Between a vacuum pump's cast base and the steel plate that carries it, a soft layer must keep the two painted faces from rubbing and even out their contact. Positions are x/y in mm from the centre of the plate.

- Plate below: flat, 254 mm wide and 440 mm long.
- Base above: a ribbed underside that covers x -73 to 73 and y -83 to 137.
- Four M8 screws with self-locking nuts clamp base and plate together through this part, at ±60/-70 and ±60/124. They must stay tight.
- Screw heads of 18 mm stand on the plate at ±88/±157 and must bear on bare plate.
- Weight on it: up to 40 kg.
- It meets drips of mineral oil, in a room at 12 to 40 °C.
- 4,000 a year.

Nitrile rubber is the material here, because it yields to small unevenness in the casting and withstands mineral oil.

The sheet is only 1 mm thick. It lies in the grip of four M8 screws, and a thicker layer would settle more and let them slacken. Even 1 mm of rubber settles and costs some preload, so it is the self-locking nuts that keep the screws from working loose.

It takes the plate's full width of 254 mm. Its length is 266 mm, so it ends at y = ±133. The large screw heads begin at 157 - 9 = 148 mm, which leaves 15 mm of bare plate before them. The base reaches 4 mm past the mat at the rear, but both rear screws, at y = 124, still clamp through rubber.

Four 9 mm holes let the M8 screws pass and keep the mat in place, so it needs no glue. The corners have a 1 mm radius.

A flat outline with round holes is die-cut with a simple steel-rule tool.

CAD program (CadQuery, mm):

```python
"""Mat."""

import cadquery as cq

CLEAR = {3: 3.4, 4: 4.5, 5: 5.5, 6: 6.6, 8: 9, 12: 13.5}
TRAY_Y = 53
PLATE_W = 254
MAT_L, MAT_T = 266, 1
FEET = [(x, y) for x in (-60, 60) for y in (-17, 177)]

result = (
    cq.Workplane("XY")
    .box(PLATE_W, MAT_L, MAT_T, centered=(True, True, False))
    .edges("|Z")
    .fillet(1)
    .faces(">Z")
    .workplane(origin=(0, 0, 0))
    .pushPoints([(x, y - TRAY_Y) for x, y in FEET])
    .hole(CLEAR[8])
)
```
